Each optical receptacle of a 25 GBd module passes through a metal wall, and the gap round it must be closed against radio noise. The receptacle's barrel is Ø2.9; the wall has a groove of Ø4.15, 1.0 mm wide, centred on it and split along the barrel's axis between two castings that close over the seal, with the groove opening to 4.7 mm at the split. The seal must press on the barrel and on both castings at 0 to 70 °C and slip on over the barrel's end by hand. With two in a module, 200,000 are needed a year.

The gap between barrel and groove is (4.15 - 2.9) / 2 = 0.625 mm. A round cord of 0.8 mm is squeezed there by 22%, enough for steady contact without forcing the castings apart. At the split the gap opens to (4.7 - 2.9) / 2 = 0.9 mm, more than the cord, so contact over those short arcs is to be tested.

The ring's bore is 2.8, so it stretches slightly on the Ø2.9 barrel and stays put while the castings close. Its volume is about 5.7 mm³ in a round groove of 6.9 mm³. Rubber hardly compresses, so that spare room is what allows the squeeze.

The material is silicone filled with nickel-graphite, which conducts and stays soft over the temperature range. It is compression moulded in a tool that parts at the ring's middle, so both halves of the cavity are plain half-round channels.

The part in CadQuery (millimetres):

```python
"""EMI gasket."""

import cadquery as cq

CORD = 0.8
CORD_BORE = 2.8

result = (
    cq.Workplane("XZ")
    .center((CORD_BORE + CORD) / 2, 0)
    .circle(CORD / 2)
    .revolve(360, (-(CORD_BORE + CORD) / 2, 0, 0), (-(CORD_BORE + CORD) / 2, 1, 0))
)
```
